In a robot's joint drive, a spacer housing sits between the output bearing and the fixed toothed ring of a strain wave gear, and keeps both on one axis. The bearing's outer ring is 62 mm across, with a centring recess of 49.4 mm diameter, 1.7 deep. The toothed ring is 60 mm h7. Their facing sides must stand 15 mm apart. Twelve M3 screws on a 54 mm circle run through bearing, housing and toothed ring into the motor housing, which holds the drive in the robot, and clamp the stack. Inside turns a thin steel cup of 42.9 mm diameter, which flexes and runs in grease that must not leak. The joint passes up to 70 N m. One robot has eight such drives, so 2,400 housings are needed a year, and nothing may stand out beyond the bearing.

Every fit is round and on one axis, so this is a turned part, with the twelve screw holes drilled afterwards. 6061 is light and quick to turn, which counts at 2,400 a year.

The body is 62 mm outside, level with the bearing, and 46.8 mm inside, which leaves the flexing cup almost 2 mm all round. On one side a nose of 49.36 mm, 1.5 high, enters the bearing's recess. On the other a rim bored to 60.04 mm reaches 1.5 mm over the toothed ring. Both fits have 0.04 mm of play and small lead-ins.

Torque passes by friction, not through the fits. It goes from the toothed ring straight into the motor housing; of the torque, this housing feels only the bearing's drag, but it also carries the bearing's load and tilting moment. 70 N m on the 54 mm circle is 2.6 kN; twelve M3 screws at about 2.2 kN each hold 12 × 2.2 × 0.12 = 3.2 kN. The 3.4 mm holes leave 1.9 mm of wall toward the grease, but on the bearing's side only 0.6 mm of flat face between nose and holes. The flat end faces take a film of liquid gasket, and so does the outside of the nose.

CAD program (FreeCAD, mm):

```python
"""Gear housing 17. z = 0 is the drive's output face, 16.5 above the face that meets the bearing; the nose points up, and the toothed ring lies below."""

import math
import FreeCAD as App
import Part
from FreeCAD import Vector


def bolt_circle(d, count):
    angles = [math.radians(360 * k / count) for k in range(count)]
    return [(d / 2 * math.cos(a), d / 2 * math.sin(a)) for a in angles]


CLEAR = {2.5: 2.7, 3: 3.4, 4: 4.5, 5: 5.5, 6: 6.6, 8: 9}  # clearance holes

body = 62  # gear housing and output bearing
spline = 60  # circular spline, h7
spline_width = 6.5
tie_circle = 54
cup = 43.2  # pitch diameter of the flexspline
cup_length = 28

OUTPUT_WIDTH = 10
OUTER_RING_WIDTH = 16.5
TIES = 12
REGISTER = 1.5  # depth of the registers between the module's pieces
FIT = 0.04  # play in a register
CUP_ROOM = 1.8

back = -OUTPUT_WIDTH - cup_length  # back of the circular spline
tie_spots = bolt_circle(tie_circle, TIES)


def holes(shape, a, b, d, spots):
    """Cuts holes along z from a to b."""
    return shape.cut([Part.makeCylinder(d / 2, b - a, Vector(x, y, a)) for x, y in spots])


def turned(corners):
    """Revolves a profile of (radius, z) about z."""
    points = [Vector(radius, 0, z) for radius, z in corners]
    profile = Part.Face(Part.makePolygon(points + points[:1]))
    return profile.revolve(Vector(0, 0, 0), Vector(0, 0, 1), 360)


r, bore, top, low = body / 2, cup / 2 + CUP_ROOM, -OUTER_RING_WIDTH, back + spline_width
nose, seat = (tie_circle - 4.6 - FIT) / 2, (spline + FIT) / 2
housing = turned([(bore, top + REGISTER), (nose - 0.3, top + REGISTER), (nose, top + REGISTER - 0.3), (nose, top), (r, top), (r, low - REGISTER),
                  (seat + 0.3, low - REGISTER), (seat, low - REGISTER + 0.3), (seat, low), (bore, low)])
housing = holes(housing, low, top, CLEAR[3], tie_spots)

result = housing
Part.show(result)
```
